- Body of a robot joint; carries drive and next link. 2,400 a year, splashed.
- Datum: joint axis z toward the cap, branch axis x, crossing at 0.
- Nose Ø85 ends at z −56.5, against the output flange's sliding ring, Ø84.6 × 0.8.
- Reducer Ø80 and 3 mm shield end at z −28; twelve M3 on Ø74, first at 15°.
- Stator Ø60, z −23 to 1, shrunk in; leads exit sideways.
- Bearing 26 × 5 from z 4, then 0.53 for shim and play; Ø20 sleeve passes.
- Link at x 48: spigot Ø65 × 4.5; dowel Ø3 and ten M3 in eleven steps on Ø74, dowel 16.4° from −z toward +y.
- On z 11: M3 pillars, radius 37.5, at 40, 60, 160, 180, 280, 300, 324°. Brake at radius 35, 110°: bush 8 × 8, hole Ø5.2 × 17, two M3 19 apart. Sensor at radius 36.5, 228°: two M2 12 apart.
- Cap rim Ø90, sloped 8°, z 42 on axis, high at +x.
- Wires pass from branch to cap.
- Earth passes from link to link through the metal of reducer, housing and branch face.
- Torque 85 N·m.

The drive needs one line of coaxial seats, and the wires need a hollow way round them. A356, gravity die cast round a single sand core, gives that hollow; a cutter could not reach it.

The seats step down from the nose, 80, 60 and 26 mm, so one boring set-up cuts all three and keeps them in line. A 23 mm lip behind the bearing stops the shim and clears the 20 mm sleeve.

The stator sits in a 3.5 mm can, with an open jacket between it and the outer wall. A 7 mm deck closes the jacket and gives the M3 pillars two diameters of thread. A window on the branch side passes the wires. Together with two slots in the deck it joins the core's upper and lower parts.

The wall round the cap's room is 3 mm. At the nose, 2.5 mm remains round the reducer, whose torque enters further in, at the screwed shoulder. The outside is painted, but the branch's face and all threads are masked bare, since they carry the earth to the next link.

The part in build123d (millimetres):

```python
"""Large housing."""

import math
from types import SimpleNamespace
from build123d import *

PITCH = {1.6: 0.35, 2: 0.4, 3: 0.5, 4: 0.7, 5: 0.8, 6: 1, 7: 1, 8: 1.25}
DRILL_POINT = 118
LEAD = 0.5  # lead-in chamfer
PLATE_T = 3.5
LIP_TOP = 9.5
NOSE_GAP = 10.5
PEG_D = 3
PEG_PLAY = 0.02
LOCK_D = 2
SEAT_T, SEAT_BORE_DEEP, SEAT_THREAD = 6, 6.2, 7.3  # the tapped side of the flange
WALL, CAN_WALL, DECK_T, CAST_ROUND, BLEND = 3, 3.5, 7, 3, 2.5
SHIELD_T = 3
STATOR_LEDGE = 1.5
TURN_ROOM_Z = -5
LEAD_HOLE_D, LEAD_HOLE_Z = 8, -8  # way out for the motor's leads
BOARD_ANGLES, CAP_ANGLES, BRAKE_ANGLE, HEAD_ANGLE = (40, 160, 280), (60, 180, 300), 110, 228
VENTS, VENT_W = ((189, 209), (247, 270)), 6  # openings in the deck round the motor
BEARING_D = 26
BEARING_W = 5
REAR_BEARING_Z = -7
BEARING_LIP_D = 23
SHIM_T = 0.5
END_PLAY = 0.03
BEARING_LIP_Z = REAR_BEARING_Z + BEARING_W + SHIM_T + END_PLAY
STACK_TOP = -10
SHIELD_BOSS_D = 31
PIN_D = 5
PIN_HOLE_D = 5.2
PIN_HOLE_DEEP = 17
GUIDE_D, GUIDE_L, GUIDE_BOSS_W = 8, 8, 12  # the pin's hardened guide, a DIN 179 bush
SOLENOID_SPAN = 19
HEAD_SPAN = 12
TIE_POST_ANGLE = 324
CAP_PILLAR = 20


def joint_size(**sizes):
    """One of the two sizes of joint, with what follows from its main sizes."""
    j = SimpleNamespace(**sizes)
    j.nose_z = NOSE_GAP - j.out
    j.gear_z = LIP_TOP - j.out
    j.shoulder = j.gear_z + j.gear_l + SHIELD_T
    j.room_r = j.d / 2 - WALL
    j.can_r = j.stator_d / 2 + CAN_WALL
    j.pillar_r = j.room_r - 4.5
    j.cap_seat = j.deck + CAP_PILLAR
    j.pin_r = j.stator_d / 2 + 5
    j.head_r = j.pillar_r - 1
    j.seam_rise = j.d / 2 * math.tan(math.radians(j.slope))
    j.seam_plane = Pos(0, 0, j.seam) * Rot(0, -j.slope, 0)
    j.port_face = Pos(j.port, 0, 0) * Rot(0, 90, 0)
    j.brake_at = Rot(0, 0, BRAKE_ANGLE) * Pos(j.pin_r, 0, 0)
    j.head_at = Rot(0, 0, HEAD_ANGLE) * Pos(j.head_r, 0, 0)
    j.step = 360 / (j.bolts + 1)  # the dowel takes the first place on the bolt circle
    lock_angle = j.step / 2 + math.degrees((PEG_D + LOCK_D + 2 * PEG_PLAY) / j.pcd)
    j.lock_at = Rot(0, 0, lock_angle) * Pos(j.nose / 2, 0, PLATE_T / 2) * Rot(0, 90, 0)
    return j


LARGE = joint_size(
    name="Large", d=90, nose=85, out=67, port=48, seam=42, slope=8, top=61, top_d=87, deck=11,
    spigot=65, pcd=74, bolts=10,
    gear=17, gear_d=80, gear_l=26.5, ring_l=19, gear_pcd=74, gear_screws=12, gear_screw_l=30,
    spline_d=60, spline_pcd=54, spline_screws=16, cup_d=43,
    stator_d=60, shrink=0.07, stator_bore=35, stack=24, wave_t=0.41)


def polar(r, angle):
    return r * math.cos(math.radians(angle)), r * math.sin(math.radians(angle))


def circle_of(d, count, first=None):
    """Points of a bolt circle; the first lies half a step round unless it is given."""
    return [polar(d / 2, (180 / count if first is None else first) + k * 360 / count) for k in range(count)]


def pair(span):
    return [Pos(0, side * span / 2, 0) for side in (-1, 1)]


def radial(r, angle, z):
    """A place on a round wall, with its z pointing outward."""
    return Rot(0, 0, angle) * Pos(r, 0, z) * Rot(0, 90, 0)


def bow(run, rise):
    """Radius of an arc that starts level and rises so much over that run."""
    return (run ** 2 + rise ** 2) / (2 * rise)


def half_section(points, rounds=()):
    """A closed outline of (r, z) points; a third number is the radius of the arc that ends there, positive clockwise.
    rounds: (index of a point, fillet radius)."""
    with BuildSketch(Plane.XZ, mode=Mode.PRIVATE) as outline:
        with BuildLine():
            for start, end in zip(points, [*points[1:], points[0]]):
                if len(end) == 3:
                    RadiusArc(start[:2], end[:2], end[2])
                else:
                    Line(start[:2], end)
        make_face()
        for index, radius in rounds:
            fillet(outline.vertices().sort_by_distance((*points[index][:2], 0))[0], radius)
    return outline.sketch


def ring_section(bore, d, z0, z1, corner=0):
    return half_section([(bore / 2, z0), (d / 2, z0), (d / 2, z1), (bore / 2, z1)], [(k, corner) for k in range(4) if corner])


def hole(at, d, depth, **more):
    """A hole that goes in along the -z of its place; depth is that of the full diameter."""
    return SimpleNamespace(**{"at": at, "d": d, "depth": depth, "tap": 0, "flat": False, "reamed": False, **more})


def tapped(at, size, thread, pitch=None, depth=None):
    pitch = pitch or PITCH[size]
    return hole(at, round(size - pitch, 2), depth or thread + 1.6 * pitch, tap=size, thread=thread, pitch=pitch)


def cut_holes(holes):
    for h in holes:
        point = 0 if h.flat else h.d / 2 / math.tan(math.radians(DRILL_POINT / 2))
        mouth = [(h.tap / 2, 0), (h.tap / 2, -h.thread), (h.d / 2, -h.thread)] if h.tap else [(h.d / 2, 0)]
        section = half_section([(0, 0), *mouth, (h.d / 2, -h.depth), (0, -h.depth - point)])
        revolve(h.at * section, h.at.z_axis, mode=Mode.SUBTRACT)


def bolt_circle(j, turn=0):
    return [polar(j.pcd / 2, (k + 1.5) * j.step + turn) for k in range(j.bolts)]


def peg_point(j, turn=0):
    return polar(j.pcd / 2, j.step / 2 + turn)


def seat_bore(j):
    r = j.spigot / 2
    return half_section([(0, 0), (r + LEAD, 0), (r, -LEAD), (r, -SEAT_BORE_DEEP), (0, -SEAT_BORE_DEEP)])


def seat_holes(j, face):
    return [*(tapped(face * Pos(x, y, 0), 3, SEAT_THREAD) for x, y in bolt_circle(j)), hole(face * Pos(*peg_point(j)), PEG_D, SEAT_THREAD, reamed=True)]


def housing_skin(j, stock=0):
    """Barrel and branch; stock lengthens the three ends."""
    r, far = j.d / 2, j.seam + j.seam_rise + 2 * WALL
    nose = [(0, j.nose_z - stock), (j.nose / 2, j.nose_z - stock)] + [(j.nose / 2, j.nose_z)] * bool(stock)
    with BuildPart() as skin:
        revolve(half_section([*nose, (r, 0, -bow(j.nose_z, r - j.nose / 2)), (r, far), (0, far)]).rotate(Axis.Z, 180), Axis.Z)
        with BuildSketch(Plane.YZ.rotated((90, 0, 0))):
            Circle(j.nose / 2)
        extrude(amount=j.port + stock)
        fillet(skin.edges().filter_by(GeomType.BSPLINE), BLEND)
        split(bisect_by=Plane(j.seam_plane).offset(stock), keep=Keep.BOTTOM)
    return skin.part


def turn_room(j):
    """The cast groove for the stator's end turns, from its ledge to the boss of the rear bearing."""
    r, boss, roof = j.stator_d / 2 - STATOR_LEDGE, SHIELD_BOSS_D / 2, j.deck + TURN_ROOM_Z
    return [(r, j.deck + STACK_TOP), (r, roof), (boss, roof), (boss, j.deck - DECK_T)]


def housing_bore(j):
    """Seats of reducer, stator and rear bearing, from the nose inward."""
    gear, stator, bearing = j.gear_d / 2, j.stator_d / 2, BEARING_D / 2
    ledge, floor, lip = j.deck + STACK_TOP, j.deck - DECK_T, j.deck + BEARING_LIP_Z
    return [(gear + LEAD, j.nose_z), (gear, j.nose_z + LEAD), (gear, j.shoulder), (stator + LEAD, j.shoulder), (stator, j.shoulder + LEAD),
            (stator, ledge), *turn_room(j), (bearing + LEAD, floor),
            (bearing, floor + LEAD), (bearing, lip), (BEARING_LIP_D / 2, lip), (BEARING_LIP_D / 2, j.deck)]


def housing_room(j, stock=0):
    """What the core leaves free: the branch, the jacket round the motor, the wire window and the room behind the deck."""
    jacket_floor, deck_under, deck_top = j.shoulder + DECK_T, j.deck - DECK_T, j.deck + stock
    with BuildPart() as room:
        with BuildSketch(Plane.YZ.rotated((90, 0, 0))):
            Circle(j.nose / 2 - CAN_WALL)
        extrude(amount=j.port - SEAT_T)
        split(bisect_by=Plane.XY.offset(jacket_floor))
        with BuildSketch(Plane.XY.offset(jacket_floor)):
            Circle(j.can_r)
        extrude(amount=deck_under - jacket_floor, mode=Mode.SUBTRACT)
        with Locations((j.can_r + LEAD, 0, deck_under)):
            Box(j.d, j.d, DECK_T, align=(Align.MAX, Align.CENTER, Align.MIN), mode=Mode.SUBTRACT)
        if stock:
            with BuildSketch(Plane.XY.offset(j.deck)):
                Circle(j.room_r)
                split(bisect_by=Plane.YZ.offset(j.can_r + LEAD), keep=Keep.BOTTOM)
            extrude(amount=stock, mode=Mode.SUBTRACT)
        revolve(ring_section(2 * j.can_r, 2 * j.room_r - 1, jacket_floor, deck_under, CAST_ROUND / 2).rotate(Axis.Z, 180), Axis.Z)
        far = j.seam + j.seam_rise + 3 * WALL
        revolve(half_section([(0, deck_top), (j.room_r, deck_top), (j.room_r, far), (0, far)]).rotate(Axis.Z, 180), Axis.Z)
        with BuildSketch(Plane.XY.offset(deck_top)):
            for start, end in VENTS:
                SlotArc(Edge.make_circle(j.pillar_r, start_angle=start + 4, end_angle=end - 4), VENT_W)
        extrude(amount=deck_under - deck_top - CAST_ROUND)
        with Locations(j.brake_at * Pos(0, 0, deck_top)):  # boss for the brake pin
            Box(4 * PIN_D, GUIDE_BOSS_W, PIN_HOLE_DEEP + CAN_WALL + stock, align=(Align.CENTER, Align.CENTER, Align.MAX), mode=Mode.SUBTRACT)
    return room.part


def housing_holes(j):
    deck, through = Pos(0, 0, j.deck), DECK_T + 1.2
    return [*(tapped(Pos(x, y, j.shoulder) * Rot(180, 0, 0), 3, through + 0.8) for x, y in circle_of(j.gear_pcd, j.gear_screws)),
            *(tapped(deck * Pos(*polar(j.pillar_r, a)), 3, through) for a in (*BOARD_ANGLES, *CAP_ANGLES, TIE_POST_ANGLE)),
            *(tapped(deck * j.brake_at * at, 3, through) for at in pair(SOLENOID_SPAN)),
            *(tapped(deck * j.head_at * at, 2, through) for at in pair(HEAD_SPAN)),
            hole(deck * j.brake_at, PIN_HOLE_D, PIN_HOLE_DEEP), hole(deck * j.brake_at, GUIDE_D, GUIDE_L + LEAD, reamed=True),
            hole(radial(j.can_r + 1, 0, j.deck + LEAD_HOLE_Z), LEAD_HOLE_D, CAN_WALL + STATOR_LEDGE + 2)]


j = LARGE

skin, room = housing_skin(j), housing_room(j)
with BuildPart() as part:
    add(skin)
    add(room, mode=Mode.SUBTRACT)
    revolve(half_section([(0, j.nose_z), *housing_bore(j), (0, j.deck)]), Axis.Z, mode=Mode.SUBTRACT)
    revolve(j.port_face * seat_bore(j), Axis.X, mode=Mode.SUBTRACT)
    cut_holes(seat_holes(j, j.port_face) + housing_holes(j))

result = part.part
```
